- Holds an air-driven valve at the end of its stroke when the air fails. One pin per end, 600 a year.
- Datum: the floor of a 28 mm bore, 11.5 deep under a flat cover. A 10 mm bore goes on from the floor.
- Lock bar: crosses that smaller bore, near face 20.5 mm below the floor, 2.5 thick. The pin drops into a 6 mm hole in it, or behind its end, and must leave it completely when lifted.
- Without air the bar pushes sideways with up to 450 N, an estimate. It slides under the pin's tip between stops.
- Spring: 18 mm outside, 67 to 100 N, from a 19 mm pocket, 8.5 deep, in the cover.
- Air of at least 0.45 MPa enters through a 4.2 mm hole in the floor, 10 mm off centre, and must lift the pin. Seal drag is about 25 N. The same air drives the valve away from this end, so until the pin lifts it can press the bar against it with up to 1400 N more at 0.45 MPa. Driven the other way, the valve goes 0.5 mm back to its stop and takes the bar off the pin.
- Without air, a fitter must be able to pull the pin up through a 4.5 mm hole in the cover.

The pin is a small piston and a bolt in one. I turn it from 420, harden it to about 50 HRC for the tip that the bar rubs and loads, and then grind it where it fits.

The 27.8 mm head gives the air its area. At the start it acts outside a 14 mm boss: 462 mm² x 0.45 MPa = 208 N, against at most 125 N of spring and drag. Friction from the bar's push comes on top, so the lift is to be tested. When air returns after a failure and at once drives the valve away from this end, the pin can jam: the air also presses the bar on it, with up to 450 + 1400 = 1850 N in all. At a friction of 0.15 this holds the pin in its bore with at least 278 N, more than the 208 N that lift it. Even the bore's whole 616 mm² would give only 277 N, so a larger head is no cure. So the air must first drive the valve back to its stop at this end, which frees the pin, and only then be reversed. The pin depends on this start, and I ask the designers of the valve's controller and instructions for it after every loss of air: 2 s toward the stop, as the cylinder takes about 1 s to fill, then straight over to the other side. A pause without air between the two would put the bar back on the pin. The boss stands 0.5 mm below the head and rests on the floor, so air can spread under the head at once.

From boss to tip is 23.5 mm, so the tip reaches 3 mm past the bar's near face, through its full 2.5 mm. The head leaves 4 mm of lift, which clears the bar by 1 mm.

The tip tapers from 5.4 to 4 mm, so it finds the 6 mm hole even when 1 mm off. At its root 450 N causes about 100 MPa, and 1850 N about 420 MPa. Soft 420 yields at about 350 MPa, but at 50 HRC only above 1200 MPa. A 1 mm radius at the root spares the hardened steel a sharp corner, and ends 0.17 mm above the bar. Head and shank each have an O-ring groove. A 19 mm pocket centres the spring, and an M3 thread in it takes the fitter's screw.

The model, in build123d:

```python
"""Lock pin. Its tip is at z = 0 and z points to the cover; with the pin down, the floor of the 28 mm bore is at z = 23.5."""

from build123d import *

FIT = 0.04
ROOT_R = 1  # inside corner at the root of the tip, which is hardened to about 50 HRC
PITCH = {2: 0.4, 3: 0.5, 4: 0.7, 5: 0.8, 6: 1, 8: 1.25}
CORE = {2: 1.6, 3: 2.5, 4: 3.3, 5: 4.2, 6: 5, 8: 6.8}
BODY_W = 130
ROLLER_W = 14
ROLLER_HUB_W = 15
HUB_W = 76
EAR_GAP = HUB_W - 2 * ROLLER_W
YOKE_W = EAR_GAP + ROLLER_W - ROLLER_HUB_W
BAR_T = 2.5
BAR_Y = YOKE_W / 2 + ROLLER_HUB_W + BAR_T / 2
PORT_Y = BODY_W / 2 + 8
LOCK_BORE, LOCK_DEEP, LOCK_TRAVEL, LOCK_HEAD_D, LOCK_HEAD_T, LOCK_BOSS, LOCK_SHANK = 28, 11.5, 4, 27.8, 7, 14, 10
LOCK_TIP, LOCK_TIP_ROOT, LOCK_CATCH, LOCK_TAP = 4, 5.4, 3, 5  # an M3 screw through the cover lifts the pin without air
LOCK_Y = BAR_Y + BAR_T / 2 - LOCK_CATCH
LOCK_L = PORT_Y - LOCK_TRAVEL - LOCK_Y
LOCK_SEALS = [(24.5, 2.7, LOCK_L - LOCK_HEAD_T / 2), (7.5, 2, 15)]  # root, width and place of the head's and the shank's groove
LOCK_POCKET = 19
LOCK_SEAT = 4
UP = (Align.CENTER, Align.CENTER, Align.MIN)
DOWN = (Align.CENTER, Align.CENTER, Align.MAX)


def drilled(d, depth):
    Cylinder(d / 2, depth, align=DOWN, mode=Mode.SUBTRACT)


def tapped(m, depth):
    drilled(m, depth)
    drilled(CORE[m], depth + 2.5 * PITCH[m])


def make_ring(outer, inner, height):
    with BuildPart() as ring:
        Cylinder(outer / 2, height, align=UP)
        Hole(inner / 2)
    return ring.part


with BuildPart() as pin:
    Cone(LOCK_TIP / 2, LOCK_TIP_ROOT / 2, LOCK_TRAVEL, align=UP)
    with Locations((0, 0, LOCK_L)):
        Cylinder((LOCK_SHANK - FIT) / 2, LOCK_L - LOCK_TRAVEL, align=DOWN)
        Cylinder(LOCK_BOSS / 2, LOCK_DEEP - LOCK_TRAVEL, align=DOWN)
        Cylinder(LOCK_HEAD_D / 2, LOCK_HEAD_T, align=DOWN)
        drilled(LOCK_POCKET, LOCK_SEAT)
        tapped(3, LOCK_SEAT + LOCK_TAP)
    for root, width, z in LOCK_SEALS:
        with Locations((0, 0, z - width / 2)):
            add(make_ring(LOCK_BORE, root, width), mode=Mode.SUBTRACT)
    fillet(pin.edges().filter_by(GeomType.CIRCLE).sort_by_distance((LOCK_TIP_ROOT / 2, 0, LOCK_TRAVEL))[0], ROOT_R)

result = pin.part
```
